A microlitre syringe draws and injects its sample through this needle, which pierces the same rubber septum many times with a 3 N push and must not cut pieces from it. From its inner end as datum, the first 6.4 mm are glued in a 0.7 mm glass pocket with a 118° conical floor that seats the end's rim, a cap with a 0.8 mm hole reaches to 9 mm, and 50 mm must stand free beyond that, 0.63 mm across to suit needle guides. A 0.483 mm wire piston stops against the inner end with 1 N, a 0.10 mm cleaning wire must pass through, less than 1 µl may stay inside, and the shop, which makes 50,000 a year, cannot grind rounds below 0.6 mm.

The needle is 59 mm long: 9 mm held and 50 mm free. Hard-drawn 304 capillary tube resists the solvents and is stiff enough. With its tip held by the rubber it buckles at about 12 N, against the 3 N push.

The bore is 0.11 mm, just enough for the cleaning wire, and holds π/4 × 0.11² × 59 = 0.56 µl. The tube is sawn and ground to 0.63 mm. The tip is a cone 1.5 mm long that parts the rubber instead of cutting it. It is turned, because it goes below the grinder's limit, and ends in a 0.3 mm flat so that the edge round the bore is not a feather.

The inner end is square, so its rim seats evenly on the conical floor and its face makes a flat stop for the piston. Electropolishing removes the burrs.

The model, in build123d:

```python
"""Needle, built along z from its tip at 0 to its inner end at NEEDLE_L.

BARREL_FRONT and CAP_AT, the front faces of the glass barrel and of the cap, count from the inner end, negative toward the tip.
"""

from build123d import *

BARREL_FRONT = -7
CAP_H = 2.2
CAP_LAP = 0.2  # its conical seat goes so far over the barrel's chamfer
CAP_AT = BARREL_FRONT + CAP_LAP - CAP_H
NEEDLE_D = 0.63
NEEDLE_BORE_D = 0.11  # passes a 0.10 cleaning wire
NEEDLE_FREE = 50
NEEDLE_L = NEEDLE_FREE - CAP_AT
CONE_L = 1.5
CONE_TIP_D = 0.3

with BuildPart() as needle:
    with BuildSketch(Plane.XZ):
        Polygon((NEEDLE_BORE_D / 2, 0), (CONE_TIP_D / 2, 0), (NEEDLE_D / 2, CONE_L),
                (NEEDLE_D / 2, NEEDLE_L), (NEEDLE_BORE_D / 2, NEEDLE_L), align=None)
    revolve(axis=Axis.Z)

result = needle.part
```
